The tool end of a robot's wrist turns in a crossed roller bearing, 90 mm across, which stands 5 mm out of the wrist's face (the datum). This part must clamp the bearing's outer ring, using eight M4 threads evenly spaced on a 99 mm circle, the first 22.5° from the left-right line, and hold a 68 × 82 × 7 mm lip seal that runs on the 68 mm tool flange just below the bearing.

The torch's mounting face is 26 mm from the datum, so stay within 20 mm. The outline should match the wrist's: 54 mm to left and right, 54 and 58 mm to the other two sides, with cut corners. A gauge with two 4 mm pins, one in the tool flange and one in this part, 51 mm from the axis toward the 58 mm side, sets the joint to zero. The torch adds a moment of 7 N m; spatter hits this face first. 400 a year.

The bearing and the seal want round, concentric seats, so the part is turned from C45 at 122 mm and then milled to the wrist's outline. Steel, blackened, stands the spatter.

A bore of 90.06 mm takes the part of the bearing that stands out. It is 4.8 mm deep for the bearing's 5, so a gap of 0.2 mm stays at the wrist's face and the screws truly clamp the ring. Liquid gasket fills the gap, to keep grease in and dust out. Below it, an 82 mm bore, 8 mm deep, holds the seal, and a lip with a 70 mm opening shields the seal from spatter with 1 mm of play round the flange. The seal's rubber jacket is 0.25 mm larger than the 82 mm bore, and a sharp mouth would shave it on its way in. So the mouth has a chamfer 1 mm long at 20° to the axis, which opens it to 82.7 mm and takes only the depth that the seal leaves free.

The plate is 10.8 mm thick, with a collar round the seal that ends 16 mm from the datum, inside the 20 allowed. The screws sit in 7.5 mm counterbores. A reamed 4 mm hole, 6 mm deep and 51 mm from the axis, takes the gauge's pin.

The part in OpenSCAD (millimetres):

```openscad
// Wrist cover. The origin is the wrist centre, on the flange's axis; z points away from the torch, and y toward the 58 mm side.
// The datum, the wrist's face, is at z = -84, and the cover lies below it.

$fn = 192;
eps = 1;

HAND = 110;  // wrist centre to the tool flange
FIT = 0.03;  // play round the bearing, on the radius
LEAD = 0.5;  // lead-in chamfer of seats and pilots
CLEAR = 4.5;  // clearance hole of an M4 screw

BOWL_Z = -84;
BOWL = mirrored([[0, -53.8, 0], [23, -53, 22], [54, -22, 22], [54, 26, 22], [26, 57, 22], [0, 57.8, 0]]);
ROLLER = [60, 90, 13];
ROLLER_Z = -76;
BOWL_SCREWS = ring(99, 8, 22.5);

ROLLER_LOW = ROLLER_Z - ROLLER[2];
WRIST_COVER_D = 122;  // turned round, then milled to the bowl's outline
WRIST_COVER_TOP = BOWL_Z - 0.2;  // short of the housing, so that its screws clamp the bearing
SEAL_LEAD = [tan(20), 1];  // chamfer that lets the seal into its bore, 20 degrees to the axis: on the radius, and its length
WRIST_COVER = [
    [35, -100], [44, -100], [46, -95],
    [WRIST_COVER_D / 2, -95], [WRIST_COVER_D / 2, WRIST_COVER_TOP],
    [ROLLER[1] / 2 + LEAD, WRIST_COVER_TOP],
    [ROLLER[1] / 2 + FIT, WRIST_COVER_TOP - LEAD],
    [ROLLER[1] / 2 + FIT, ROLLER_LOW],
    [41 + SEAL_LEAD[0], ROLLER_LOW], [41, ROLLER_LOW - SEAL_LEAD[1]],
    [41, ROLLER_LOW - 8], [35, ROLLER_LOW - 8]
];

// A bolt circle.
function ring(d, count, start = 0) =
    [for (k = [0 : count - 1]) let (angle = start + 360 * k / count) d / 2 * [cos(angle), sin(angle)]];

// An outline from its half: the other half has x negated.
function mirrored(half) = concat(
    half,
    [for (i = [len(half) - 1 : -1 : 0]) if (half[i][0] != 0) [-half[i][0], half[i][1], half[i][2]]]
);

function xy(p) = [p[0], p[1]];
function unit(v) = v / norm(v);

// The points of a convex, counterclockwise outline with corners [x, y, radius].
function rounded(points, steps = 24) = [
    for (i = [0 : len(points) - 1])
        let (
            n = len(points),
            here = xy(points[i]),
            r = points[i][2],
            a = unit(here - xy(points[(i + n - 1) % n])),
            b = unit(xy(points[(i + 1) % n]) - here),
            turn = acos(a * b),
            centre = here + unit(b - a) * r / cos(turn / 2),
            start = atan2(-a[0], a[1])
        )
        for (k = [0 : r > 0 ? steps : 0])
            let (angle = start + turn * k / steps)
            r > 0 ? centre + r * [cos(angle), sin(angle)] : here
];

// A hole for a screw and its head, from below.
module screw_hole() {
    translate([0, 0, -100 - eps]) cylinder(d = 7.5, h = 8 + eps);
    translate([0, 0, -92 - eps]) cylinder(d = CLEAR, h = 8 + eps);
}

// A reamed hole, upward from z = 0, with the point of its drill.
module reamed_hole(d, depth) {
    r = d / 2;
    core = r - 0.1;
    rotate_extrude()
        polygon([
            [0, -eps], [r, -eps], [r, depth], [core, depth],
            [core, depth + 0.6], [0, depth + 0.6 + 0.6 * core]
        ]);
}

intersection() {
    difference() {
        rotate_extrude() polygon(WRIST_COVER);
        for (p = BOWL_SCREWS) translate(p) screw_hole();
        // a gauge with two pins, in this hole and the tool flange's, sets the joint to zero
        translate([0, 51, -95]) reamed_hole(4, 6);
    }
    translate([0, 0, -HAND]) linear_extrude(HAND) polygon(rounded(BOWL));
}
```
